Pins and rods hold the shields, heating bands and hearth of a vacuum furnace. Each has a 1.4 mm cross hole near its end, and this part goes through it to keep the pin or rod from slipping out.

- 24 sit on 6.35 mm rods, against a ceramic bead 22 mm across with a 7 mm bore.
- 40 sit on 3.2 mm pins, against thin sheet with slots 3.6 mm wide and up to 9.6 mm long.
- 6 sit on 4.8 mm pins, against a round post.
- Load: at most 21 N along the rod, if one rod carries a whole heating band.
- Vacuum, up to about 1,370 °C near the bands; no carbon.
- It must survive repeated heating without working loose, and come off on site with hand tools.
- 70 in each furnace, 840 a year.

Threads and welds in hot molybdenum are hard to undo, while a wire is simply cut. It must be molybdenum itself: at 1,370 °C stainless steel is close to melting.

Wire of 1.2 mm passes the 1.4 mm hole easily. Sheared at both sides of the rod, it carries 21 / (2 × 1.13) = 9 MPa.

The straight middle is 24 mm long, so it bridges the 22 mm bead and every slot. Each end is then turned right back, in opposite directions, and its tail runs 10 mm past the rod's centre. The wire can't work out unless a bend opens.

The bends have a mean radius of 2 mm, which puts the tails 4 mm off the centre. Past the thickest rod that leaves 4 − 0.6 − 3.18 = 0.2 mm, so one size fits all.

The last bend is made in place, which is why the wire is supplied stress-relieved. It must not be annealed fully soft: recrystallised molybdenum is brittle when cold, and can crack in the bend.

The part in FreeCAD (millimetres):

```python
"""Lock wire. It is pushed through the cross hole, and its ends are then bent back past the rod."""

import FreeCAD as App
import Part
from FreeCAD import Vector

LOCK_D = 1.2
LOCK_TAIL = 10
ROD_WIRE = 12
LOCK_BEND = 2
Y = Vector(0, 1, 0)

half, r = ROD_WIRE, LOCK_BEND
start = Vector(-2 * r, LOCK_TAIL, 0)
path = Part.Wire([
    Part.LineSegment(start, Vector(-2 * r, -half, 0)).toShape(),
    Part.Arc(Vector(-2 * r, -half, 0), Vector(-r, -half - r, 0), Vector(0, -half, 0)).toShape(),
    Part.LineSegment(Vector(0, -half, 0), Vector(0, half, 0)).toShape(),
    Part.Arc(Vector(0, half, 0), Vector(r, half + r, 0), Vector(2 * r, half, 0)).toShape(),
    Part.LineSegment(Vector(2 * r, half, 0), Vector(2 * r, -LOCK_TAIL, 0)).toShape(),
])
profile = Part.Wire([Part.Circle(start, Y, LOCK_D / 2).toShape()])
wire = path.makePipeShell([profile], True, False)

result = wire
Part.show(result)
```
